The front of a plug-in power converter takes in cooling air, shows three lamps and lets a latch lever through. Datum (mm): x from the middle, y back from the face, z up from the lower edge.
- Shelf: face space 108 x 44; the panel must overlap a bay opening 105.6 wide.
- Two 40 mm fans stand on this part, inlets at y=2.2, centres x=-21.5 and 20, z=21.2; bores 38, hubs 19, depth 28. One 4 mm countersunk screw, head 5.9 x 0.9, holds each, at x=-37.5 and 36, z=37.2. Fingers must be kept out.
- Lamps: 5 mm, x=-46.5, z=12.2, 21.2, 30.2.
- Lever: x=48.65–50.65; it sweeps z=3.6–38.8 at the panel.
- Lever's lock: M3 at x=44.3, z=35.3.
- Case floor: two tabs, undersides z=1.2, threaded M3 at (±21,35) for countersunk screws with thin heads, 5.5 x 0.6.
- Indoor cabinet. 20,000 a year.

The fans need a floor and the case needs a joint, and one bent flange gives both. It is 87 wide, runs back to y = 40, and so reaches past the fans to the two screwed tabs. The sheet is 1.2 mm DC01, so its top lies at z = 1.2, where 40 mm fans centred at 21.2 stand.

The panel is blanked, formed, pierced and powder coated. Each guard is pressed 2.5 forward, which puts its bars 3.5 ahead of the fan's inlet; a flat guard would be 1 away. The windows are pierced afterwards, so forming doesn't distort them. A 19 mm disc covers the hub, where no air passes. The windows are cut off at 36.4 high: a full 39 mm circle would run into the flange's bend.

The lever's slot is 3.2 wide for a 2 mm lever. The sheet is too thin for a lasting M3 thread, so the lock has a 4.2 hole for a clinch nut. Its centre is 3.9 from the lever's slot, 0.9 less than the 4.8 that M3 clinch nuts commonly need, so the slot's edge could bulge and the nut grip less. The press tool therefore fills the slot with a close-fitting steel bar while the nut goes in. The bar is fixed in the tool, because the strip beyond the slot is only 2.3 wide and would give.

The part in CadQuery (millimetres):

```python
"""Front panel."""

import math
import cadquery as cq

CASE_W = 105
STEP_W = 4
SEAM, RELIEF = 0.2, 1.2
TRAY_W, TRAY_D = 87, 40  # the panel's bottom flange, which carries the fans
TAB_X = 21
TAB_Y = 35
CLINCH_D = 4.2  # for the lock's nut; a bar in the press tool fills the lever's slot while it goes in
CSK_D = 5.5
CSK_HOLE = 4.4
PANEL_W, PANEL_H, PANEL_T, PANEL_CORNER, PANEL_BEND = 107.4, 42.4, 1.2, 2, 0.6
MID_Z = PANEL_H / 2
FANS_X = (-21.5, 20)
GUARD_D, GUARD_FLATS, RING_OUT, RING_IN, DISC_D, SPOKE_W, GUARD_RISE = 39, 36.4, 31, 26.4, 19, 2.3, 2.5
FAN_HOLES = 32
FAN_SCREW_HEAD = 5.9
LED_X = -46.5
LED_PITCH = 9
LED_HOLE = 5.4
LEVER_T = 2
LEVER_PLAY = 0.15
LEVER_SWING = 60
PIVOT_Y = 10
PIVOT_Z = 11
ARM_FRONT = -0.8
LOCK_X = 44.3
LOCK_Z = 35.3
SLOT_W, SLOT_TOP = 3.2, 39.5
HALF = CASE_W / 2
LIP_X = HALF - STEP_W
LEVER_X = LIP_X + LEVER_PLAY
LEVER_MID = LEVER_X + LEVER_T / 2
SLOT_X = LEVER_MID + LEVER_PLAY
SWING = math.radians(LEVER_SWING)
SLOT_BOTTOM = PIVOT_Z - (PIVOT_Y - ARM_FRONT - (PIVOT_Y - PANEL_T) * math.cos(SWING)) / math.sin(SWING) - SEAM
FAN_SCREWS = [(x + side * FAN_HOLES / 2, MID_Z + FAN_HOLES / 2) for x, side in zip(FANS_X, (-1, 1))]
RELIEF_TOP = PANEL_T + PANEL_BEND + 0.3


def guard_windows():
    """The eight openings of one fan guard, about its middle."""
    windows = (
        cq.Sketch()
        .circle(GUARD_D / 2)
        .rect(GUARD_D, GUARD_FLATS, mode="i")
        .circle(RING_OUT / 2, mode="s")
        .circle(RING_IN / 2)
        .circle(DISC_D / 2, mode="s")
    )
    for angle in (45, -45):
        windows = windows.rect(2 * GUARD_D, SPOKE_W, angle=angle, mode="s")
    return windows


def raise_guards(panel):
    """Presses both guards forward out of the panel's face."""
    top, foot, shift = GUARD_FLATS / 2 - GUARD_RISE, GUARD_FLATS / 2, PANEL_T * math.tan(math.radians(22.5))
    forward = cq.Vector(0, -1, 0)
    for x in FANS_X:
        outside = cq.Solid.makeCone(foot, top, GUARD_RISE, cq.Vector(x, 0, MID_Z), forward)
        inside = cq.Solid.makeCone(foot - shift, top - shift, GUARD_RISE, cq.Vector(x, PANEL_T, MID_Z), forward)
        panel = panel.union(cq.Workplane(obj=outside)).cut(cq.Workplane(obj=inside))
    return panel


face = (
    cq.Workplane("XZ", origin=(0, 0, MID_Z))
    .rect(PANEL_W, PANEL_H)
    .extrude(-PANEL_T)
    .edges("|Y")
    .fillet(PANEL_CORNER)
)
relief = (
    cq.Workplane("XZ")
    .rect(TRAY_W + 2 * RELIEF, 2 * RELIEF_TOP)
    .extrude(-PANEL_T)
    .edges("|Y")
    .fillet(0.5)
)

bend_out = PANEL_BEND + PANEL_T
tray = (
    cq.Workplane("YZ")
    .moveTo(0, RELIEF_TOP)
    .lineTo(0, bend_out)
    .tangentArcPoint((bend_out, 0), relative=False)
    .lineTo(TRAY_D, 0)
    .lineTo(TRAY_D, PANEL_T)
    .lineTo(bend_out, PANEL_T)
    .tangentArcPoint((PANEL_T, bend_out), relative=False)
    .lineTo(PANEL_T, RELIEF_TOP)
    .close()
    .extrude(TRAY_W / 2, both=True)
)

panel = raise_guards(face.cut(relief).union(tray))
for x in FANS_X:
    windows = (
        cq.Workplane("XZ", origin=(x, PANEL_T, MID_Z))
        .placeSketch(guard_windows())
        .extrude(PANEL_T + GUARD_RISE)
    )
    panel = panel.cut(windows)

panel = (
    panel.copyWorkplane(cq.Workplane("XZ"))
    .pushPoints([(LED_X, MID_Z + i * LED_PITCH) for i in (-1, 0, 1)])
    .hole(LED_HOLE)
    .pushPoints([(LOCK_X, LOCK_Z)])
    .hole(CLINCH_D)
    .pushPoints([(SLOT_X, (SLOT_BOTTOM + SLOT_TOP) / 2)])
    .rect(SLOT_W, SLOT_TOP - SLOT_BOTTOM)
    .cutBlind(-PANEL_T)
)
panel = (
    panel.copyWorkplane(cq.Workplane("XZ"))
    .pushPoints(FAN_SCREWS)
    .cskHole(CSK_HOLE, FAN_SCREW_HEAD, 90, depth=PANEL_T)
)
panel = (
    panel.copyWorkplane(cq.Workplane("YX"))
    .pushPoints([(TAB_Y, side * TAB_X) for side in (-1, 1)])
    .cskHole(CSK_HOLE, CSK_D, 90, depth=PANEL_T)
)

result = panel
```
